- Closes the rear of a machine base and carries its electrical inlet.
- Datum: x from the centreline, y from the base front, z from the floor.
- It fits inside a sheet hood 667 mm wide. The hood's rear edge is upright at y = 825 from z = 79 to 277, then runs forward at 45 degrees to y = 720, z = 382.
- The hood's upper corners have 35 mm shoulders at 45 degrees.
- The hood is split at x = -112. Left of that it is a cover, which comes off to the left for work on the gearmotor. The cover's M5 screws go into a steel angle, 22 x 22 mm and 170 mm long, spot-welded inside the wall's left end and centred at z = 178.
- Inlet: size 16B bulkhead connector on the slope, centred at x = 195, 60 mm down from the top edge. Its body needs 84 x 34 mm; M4 screws are 103 x 32 mm apart, and go into a tapped back box whose 113 x 43 mm flange lies against the wall's inner face. The plug is pushed home by hand.
- Service panel: 592 x 166 mm, centred at z = 175, with M5 screws at x = 0 and ±285, 72 mm above and below centre.
- Yearly need: 60. Powder dust outside.

One sheet can follow both the upright and the sloping edge of the hood, so I fold 1.5 mm steel once at 45 degrees. The bend also stiffens the wall below the connector, against the push of the plug. The part is welded to the fixed hood only, from x = -112 to the right end. Left of that no weld may join it to the cover, which has to come off.

The slope's two upper corners are cut away to clear the hood's shoulders. An 86 x 35 mm window passes the connector's body, with four 4.5 mm holes for its M4 screws.

Below the bend, the service opening is 546 x 120 mm. This leaves a 23 mm lap under the panel, wide enough for six 6.4 mm holes that take clinch nuts. Thin sheet holds too little thread for M5 screws that are undone often. Laser cutting places every opening before the fold.

The model, in build123d:

```python
"""Rear wall."""

import math
from build123d import *

HOOD_T = 1.52
CLEAR = {3: 3.4, 4: 4.5, 5: 5.5, 6: 6.6, 8: 9, 10: 11, 12: 13}  # clearance holes
CLINCH = {5: (6.4, 8.7, 2)}  # self-clinching nuts: hole, body, height
BASE_W, BASE_L, BASE_BOTTOM, BASE_TOP = 670, 825, 79, 382
SHOULDER, SLOPE, HOOD_R = 35, 105, 4.5
REAR_PANEL, REAR_PANEL_Z = (592, 166), 175
PANEL_EDGE = 11
PANEL_LAP = 23
CONNECTOR_X, CONNECTOR_DOWN = 195, 60
CONNECTOR_HOLES = [(u, v) for u in (-51.5, 51.5) for v in (-16, 16)]  # heavy-duty connector, size 16B
HOOD_INNER_X = BASE_W / 2 - HOOD_T
FRONT, SIDE = Plane.XZ, Plane.YZ  # FRONT faces -y, SIDE faces +x
CUT = Mode.SUBTRACT
RIGHT = (1, 0, 0)


def outline(*corners, r=0):
    """A sketch through the corners, which are rounded by r."""
    with BuildSketch() as sketch:
        Polygon(*corners, align=None)
        if r:
            fillet(sketch.vertices(), r)
    return sketch.sketch


def folded(points, t, r=None):
    """The section of a folded sheet: the points run along one face, the metal lies to their left, r is the inside radius."""
    near = [Vector(p) for p in points]
    ways = [(b - a).normalized() for a, b in zip(near, near[1:])]
    lefts = [Vector(-way.Y, way.X) for way in ways]
    far = [p + (m + n) * (t / (1 + m.dot(n))) for p, m, n in zip(near, lefts[:1] + lefts, lefts + lefts[-1:])]
    with BuildSketch() as section:
        Polygon(*near, *far[::-1], align=None)
        for p, q, a, b in zip(near[1:], far[1:], ways, ways[1:]):
            inner, outer = (q, p) if a.cross(b).Z > 0 else (p, q)
            fillet(section.vertices().sort_by_distance(inner)[0], r or t)
            fillet(section.vertices().sort_by_distance(outer)[0], (r or t) + t)
    return section.sketch


def pad(plane, sketch, start, end, mode=Mode.ADD):
    """Extrudes a sketch between two heights over its plane."""
    extrude(plane.offset(start) * sketch, amount=end - start, dir=plane.z_dir, mode=mode)


def window(plane, centre, size, r, start=-1000, end=1000):
    """Cuts a rectangle with round corners."""
    with BuildSketch() as sketch:
        with Locations(centre):
            RectangleRounded(*size, r)
    pad(plane, sketch.sketch, start, end, CUT)


def holes(plane, points, d, depth=None):
    with Locations(*[plane.location * Pos(u, v) for u, v in points]):
        Hole(d / 2, depth)


SLOPE_PLANE = Plane((0, BASE_L - SLOPE, BASE_TOP), x_dir=RIGHT, z_dir=(0, 1, 1))  # its y runs down the slope
CONNECTOR_AT = SLOPE_PLANE.location * Pos(CONNECTOR_X, CONNECTOR_DOWN)


def panel_screws(size, centre=(0, 0)):
    return [(centre[0] + u * (size[0] / 2 - PANEL_EDGE), centre[1] + v * (size[1] / 2 - PANEL_EDGE)) for v in (-1, 1) for u in (-1, 0, 1)]


def panel_opening(plane, size, centre):
    window(plane, centre, (size[0] - 2 * PANEL_LAP, size[1] - 2 * PANEL_LAP), 12)
    holes(plane, panel_screws(size, centre), CLINCH[5][0])


w, short = HOOD_INNER_X, 1.4
with BuildPart() as wall:
    pad(SIDE, folded([(BASE_L, BASE_BOTTOM), (BASE_L, BASE_TOP - SLOPE), (BASE_L - SLOPE + short, BASE_TOP - short)], HOOD_T, HOOD_R), -w, w)
    for s in (-1, 1):  # clear of the shoulders
        pad(SLOPE_PLANE, outline((s * (w - SHOULDER - 1), 0), (s * w, 0), (s * w, (SHOULDER + 1) * math.sqrt(2))), -5, 5, CUT)
    panel_opening(FRONT.offset(-BASE_L), REAR_PANEL, (0, REAR_PANEL_Z))
    window(Plane(CONNECTOR_AT), (0, 0), (86, 35), 3, -5, 5)
    holes(Plane(CONNECTOR_AT), CONNECTOR_HOLES, CLEAR[4], 5)

result = wall.part
```
